This upright shaft carries and turns three trays of drinks in a vending robot.

Heights are from the top face of the lower ball bearing. Both bearings are 6004 (20 bore, 12 wide). The lower one carries the weight and is fitted on the bench; the upper one starts at 667 mm and must not be clamped endwise.

Four hubs slide on over the ends and are bored to suit your shaft. A gear hub of 40 mm outside diameter has its cross screw at 27 mm, an M4 x 25 threaded to the head. Three tray hubs of 36 mm have theirs at 72.5, 332.5 and 492.5 mm. Those are countersunk M4 x 35 screws with only 20 mm of thread, passing through both hub walls.

Load: 200 N downward, 30 N sideways when the robot brakes, and 9 N m if a tray jams. Drinks may run down it. 400 a year.

Spilled drinks decide the material: stainless 303, which also turns and taps well. I start from 24 mm bright bar, so only the ends need turning, and 24 on 20 mm seats leaves a 2 mm shoulder. With 30 N at mid-length it bends about 0.06 mm.

The shoulders are 666.2 mm apart. The lower one rests on its bearing; the upper one stops 0.8 mm short, so nothing is clamped. The lower seat is 20.01 mm for a press fit, the upper 19.98 so that it slides.

All four cross holes are tapped M4. A tray screw's thread begins 15 mm below the top of its head, so a shaft tapped right through would stop the plain shank. Those three holes are therefore opened to 4.2 mm as far as the axis, and 12 mm of thread remains in the far half.

The model, in CadQuery:

```python
"""Carousel shaft."""

import cadquery as cq

FLOOR_Z, FLOOR_T = 205, 6
FLOOR_TOP = FLOOR_Z + FLOOR_T
ROOF_Z = 888
TRAY_T = 3
LEVELS = (305, 565, 725)
TRAY_FLANGE = (66, 5)
TRAY_HUB = (36, 22)
SHANK_HOLE_D, SHANK_HOLE_DEPTH = 4.2, 12  # in the shaft, for the plain shank of a tray's cross screw, ISO 10642 M4 x 35
SHAFT_D = 24
BEARING = (20, 42, 12)
HOUSING_FLANGE = (74, 5)
SHAFT_Z = (FLOOR_TOP + HOUSING_FLANGE[1], ROOF_Z - HOUSING_FLANGE[1] - 0.8)  # its shoulders; the upper one is free of its bearing
GEAR_Z = 222
GEAR_SCREW = 21

TRAY_SCREW = -TRAY_T - (TRAY_FLANGE[1] + TRAY_HUB[1]) / 2
CROSS_SCREW_Z = [GEAR_Z + GEAR_SCREW, *[z + TRAY_SCREW for z in LEVELS]]


def make_carousel_shaft():
    """Origin at the lower shoulder. The lower bearing is pressed on at the bench, by its inner ring, and the upper one slides."""
    length, r, low, high, seat = SHAFT_Z[1] - SHAFT_Z[0], SHAFT_D / 2, BEARING[0] / 2 + 0.005, BEARING[0] / 2 - 0.01, BEARING[2]
    shaft = (
        cq.Workplane("XZ")
        .polyline([(0, -seat), (low - 1, -seat), (low, 1 - seat), (low, 0), (r - 0.5, 0), (r, 0.5), (r, length - 0.5), (r - 0.5, length), (high, length),
                   (high, length + seat - 1), (high - 1, length + seat), (0, length + seat)])
        .close()
        .revolve(360, (0, 0, 0), (0, 1, 0))
    )
    points = [(0, z - SHAFT_Z[0]) for z in CROSS_SCREW_Z]
    cross_holes = cq.Workplane("YZ").pushPoints(points).circle(4 / 2).extrude(SHAFT_D, both=True)
    shank_holes = (
        cq.Workplane("YZ", origin=(r - SHANK_HOLE_DEPTH, 0, 0))
        .pushPoints(points[1:])
        .circle(SHANK_HOLE_D / 2)
        .extrude(2 * SHANK_HOLE_DEPTH)
    )
    return shaft.cut(cross_holes).cut(shank_holes)


result = make_carousel_shaft()
```
